The top of a chromed steel post on a microscope stand is an open bore that needs a neat, permanent closure, pushed in by hand at assembly. The bore is 26.8 mm across and 9 mm deep, with a groove 28.0 mm across from 4.3 to 5.5 mm below the end face, from where it slopes in to meet the bore wall at 6.4 mm. That face is 28.4 mm across, and holders with a 32 mm bore must still pass over the closure. Expect alcohol wipes and knocks; 5,000 a year.

A snap fit needs a plastic that bends without cracking and does not mind alcohol, so this is moulded PP.

The visible part is 28.4 mm across, flush with the post's end and well inside a 32 mm bore. It has a 1.2 mm rim and a dome 1.5 mm higher. A 26.6 mm skirt reaches 7.5 mm into the bore and centres it.

A full ring with a bead would be stiff to push in. So 2 mm slits free two opposite fingers, 10 mm wide, and only these carry the bead. It stands 0.4 mm beyond the bore wall, so each finger bends in by that much. With 1.6 mm at the root and 5 mm to the bead, strain is about 1.5 x 1.6 x 0.4 / 25 = 4%, which PP takes for a single push. The bead is sloped below for entry and square above to hold. It sits 0.2 mm under the groove's edge, so that it snaps in fully.

The model, in FreeCAD:

```python
"""Pillar cap."""

import math

import FreeCAD as App
import Part
from FreeCAD import Vector

PILLAR_TOP_D = 28.4
CAP_BORE = 26.8
BEAD, BEAD_Z, SKIRT, FINGER_W, SLIT = 0.4, 5, 7.5, 10, 2  # skirt of the cap and its two snap fingers
PILLAR_CAP = (PILLAR_TOP_D, 1.2, 1.5, CAP_BORE)

Z_AXIS = Vector(0, 0, 1)


def turned(*outline):
    """A round piece from its half section (radius, z)."""
    points = [Vector(x, 0, z) for x, z in outline]
    return Part.Face(Part.makePolygon(points + points[:1])).revolve(Vector(), Z_AXIS, 360)


def bead(d, play=0):
    """The ring by which a cap snaps into a bore of diameter d, below the cap's seat at z = 0."""
    r, ledge = d / 2 + BEAD + play, 0.5 + play - BEAD_Z
    return turned((d / 2 - 1, ledge), (r, ledge), (r, -BEAD_Z - 0.5), (d / 2 - 0.1, -BEAD_Z - 1.5), (d / 2 - 1, -BEAD_Z - 1.5))


def dome_arc(top, x, z):
    """An arc that leaves the axis level at height top and ends at (x, z)."""
    drop = top - z
    radius = (x**2 + drop**2) / (2 * drop)
    half = math.atan2(drop, x)
    middle = Vector(radius * math.sin(half), 0, top - radius * (1 - math.cos(half)))
    return Part.Arc(Vector(0, 0, top), middle, Vector(x, 0, z)).toShape()


def slit(x, length):
    """A slit through the skirt, centred on x, that widens downwards by 1 degree a side."""
    wires = []
    for z, grow in ((0, 0), (-SKIRT, SKIRT * math.tan(math.radians(1)))):
        a, b = SLIT / 2 + grow, length / 2 + grow
        corners = [Vector(x - a, -b, z), Vector(x + a, -b, z), Vector(x + a, b, z), Vector(x - a, b, z)]
        wires.append(Part.makePolygon(corners + corners[:1]))
    return Part.makeLoft(wires, True, True)


def snap_cap(d, rim, rise, bore):
    """A domed cap whose slit skirt snaps into a bore."""
    r = bore / 2 - 0.1
    outline = [(r - 1.6, rim - 1.5 + rise / 3), (r - 1.3, -SKIRT), (r - 0.2, -SKIRT), (r, 0), (d / 2, 0), (d / 2 - 0.05, rim)]
    edges = Part.makePolygon([Vector(x, 0, z) for x, z in outline]).Edges
    edges.append(dome_arc(rim + rise, d / 2 - 0.05, rim))
    edges.append(Part.makeLine(Vector(0, 0, rim + rise), Vector(0, 0, rim + rise - 2)))
    edges.append(dome_arc(rim + rise - 2, r - 1.6, rim - 1.5 + rise / 3))
    cap = Part.Face(Part.Wire(edges)).revolve(Vector(), Z_AXIS, 360)
    cap = cap.rotated(Vector(), Z_AXIS, 60)  # the seam of the skirt falls in a slit

    width = FINGER_W + SLIT
    fingers = Part.makeBox(width, d, 2 * SKIRT, Vector(-width / 2, -d / 2, -SKIRT))
    cap = cap.fuse(bead(bore).common(fingers))
    for x in (-width / 2, width / 2):
        cap = cap.cut(slit(x, d + 2))
    return cap.removeSplitter()


result = snap_cap(*PILLAR_CAP)
Part.show(result)
```
